- Lies between a quadcopter's metal top plate and its battery, keeps the pack from sliding and holds it off the screws.
- Stuck to the plate. Datum: craft centre, x right, y to the nose, mm.
- Screw heads 5.7 mm across and 1.65 mm high stand on the plate at (±16, ±43.5) and (±11, -104).
- The plate's strap slots must stay open: 3.5 mm wide, centred at x = ±5.5, over y = 19.5 to 23.5, -5 to 11, -16 to -12, -43.5 to -23.5, -57.5 to -53.5, -73 to -62, -80.5 to -76.5 and -94.5 to -83.5.
- Two plate windows also stay open, with corners (±4, 30), (±7.5, 30), (±9.3, 46.5) and (±3, 46.5).
- The plate is 34 mm wide between the middle screws and 29 mm behind them.
- Battery: up to 28 N. Quantity: 1,500 a year.

A battery resting on screw heads would be dented by them, so height comes first. Rubber 2.5 mm thick stands 0.85 mm above the 1.65 mm heads. The pack's 28 N spreads over several thousand square millimetres, less than 0.01 MPa, so the sheet hardly sinks.

Rubber also grips both the plate and the pack's sleeve, which leaves the straps less to do.

The pad is a flat shape with many openings, so one stroke of a steel-rule die cuts it whole. It is 148.5 mm long and 33 mm wide in the middle, half a millimetre inside the plate's edge on each side. At the middle screws it draws in to 12.6 mm from the centre line in front and 12.3 mm behind, which clears the heads by at least 0.5 mm. It stops short of the tail screws. The slots and windows repeat the plate's own, so a strap passes straight through both.

The part in build123d (millimetres):

```python
"""Battery pad."""

from build123d import *

PAD_T = 2.5  # holds the battery clear of the screw heads
PAD_HALF = [(12.6, 50, 2), (12.6, 39, 2), (16.5, 36, 2), (16.5, -36, 2), (12.3, -39.5, 2), (12.3, -47.5, 2), (14, -51, 2), (14, -98.5, 2)]
SLOT_X, SLOT_W, SLOT_R = 5.5, 3.5, 1.3
SLOTS = ((19.5, 23.5), (-5, 11), (-16, -12), (-43.5, -23.5), (-57.5, -53.5), (-73, -62), (-80.5, -76.5), (-94.5, -83.5))  # from y, to y
NOSE_WINDOW = [(4, 30, 1.5), (7.5, 30, 1.5), (9.3, 46.5, 1.5), (3, 46.5, 1.5)]


def pair(point):
    return [(-point[0], point[1]), tuple(point)]


def across(half):
    """A right half and its mirror image, as one list of corners."""
    return half + [(-x, y, r) for x, y, r in reversed(half)]


def outline(corners):
    """A face through corners (x, y, radius)."""
    with BuildSketch() as face:
        with BuildLine():
            FilletPolyline([c[:2] for c in corners], radius=[c[2] for c in corners], close=True)
        make_face()
    return face.sketch


def strap_slots():
    """The slots and windows that top plate and battery pad share."""
    with BuildSketch() as slots:
        for start, end in SLOTS:
            with Locations(*pair((SLOT_X, (start + end) / 2))):
                RectangleRounded(SLOT_W, end - start, SLOT_R)
        add(outline(NOSE_WINDOW))
        add(outline([(-x, y, r) for x, y, r in reversed(NOSE_WINDOW)]))
    return slots.sketch


with BuildPart() as pad:
    with BuildSketch():
        add(outline(across(PAD_HALF)))
        add(strap_slots(), mode=Mode.SUBTRACT)
    extrude(amount=PAD_T)

result = pad.part
```
